- Two of these carry the frame end of the hydraulic cylinder that lifts a trenching arm.
- They are welded to a cross tube, 60 mm wide and 50 mm high. From its upper rear edge, the pin's centre lies 45 mm rearward and 20 mm up.
- The pin is 25 mm in diameter. The cylinder's eye between the lugs is 80 mm wide, and the pair may measure 102 mm over its outer faces.
- The cylinder pushes forward with 27.5 kN and pulls with 19 kN, shared by both lugs. Its line rises rearward by 2 to 10 degrees.
- Mud, stones and washing.
- 600 a year.

The 102 mm limit less the 80 mm eye leaves 11 mm a side. Plate of 9.5 mm S355 fits and gives the eye 1.5 mm of play on each side. Half the push, 13.75 kN, bears on 25 × 9.5 mm at 58 MPa, so the plate needs no boss.

A lug welded only to the tube's rear face would hang on one short seam. This one is cut as a hook. It lies 45 mm along the top of the tube and 44 mm down its rear face, so push and pull enter two walls.

The nose keeps at least 19 mm of metal round the hole, with large radii between nose and root. Laser cutting gives the whole outline in one pass. The pin's hole is finished through both lugs after welding, because weld distortion would otherwise put the two out of line. A hole cut at its final 25 mm would leave nothing to bore, so the laser cuts it at 23 mm, for 1 mm of metal all round.

CAD program (FreeCAD, mm):

```python
"""Cylinder lug, seen from the machine's left: x runs to the rear, y up, and the plate's thickness along z.

The origin is the pin's centre; the tube's upper rear edge lies at x = -45, y = -20. The hole is drawn as the laser cuts it, and is bored to PIN_D after welding.
"""

import math
import FreeCAD as App
import Part
from FreeCAD import Vector

PLATE_10 = 9.53
BEAM_TOP = 155
CROSS_X = (-787, -350)
CROSS_SIZE = (60, 50)
CROSS_TOP = BEAM_TOP + CROSS_SIZE[1]
CYLINDER_BASE = (-275, 225)
PIN_D = 25
BORE_STOCK = 1  # left all round the pin's hole, and bored out through both lugs after welding


def rounded(points):
    """Lines and arcs through corners (x, y) or (x, y, radius)."""
    corners, stops = [Vector(p[0], p[1], 0) for p in points], []
    for k, p in enumerate(corners):
        if len(points[k]) < 3:
            stops.append([p])
            continue
        back, on = (corners[k - 1] - p).normalize(), (corners[(k + 1) % len(corners)] - p).normalize()
        half, r = back.getAngle(on) / 2, points[k][2]
        stops.append([p + back * (r / math.tan(half)), p + (back + on).normalize() * (r / math.sin(half) - r), p + on * (r / math.tan(half))])
    edges = []
    for k, stop in enumerate(stops):
        if len(stop) == 3:
            edges.append(Part.Arc(*stop).toShape())
        following = stops[(k + 1) % len(stops)][0]
        if (following - stop[-1]).Length > 1e-6:
            edges.append(Part.LineSegment(stop[-1], following).toShape())
    return edges


def outline(points):
    return Part.Face(Part.Wire(rounded(points)))


def make_cylinder_lug():
    face, top = CROSS_X[1] + CROSS_SIZE[0] / 2 - CYLINDER_BASE[0], CROSS_TOP - CYLINDER_BASE[1]
    lug = outline([(face, top - 44), (-15, top - 44, 15), (32, -18, 25), (32, 32, 28), (-30, 32, 30), (face - 45, top + 12, 5), (face - 45, top), (face, top)]).extrude(Vector(0, 0, PLATE_10))
    return lug.cut(Part.makeCylinder(PIN_D / 2 - BORE_STOCK, PLATE_10))


result = make_cylinder_lug()
Part.show(result)
```
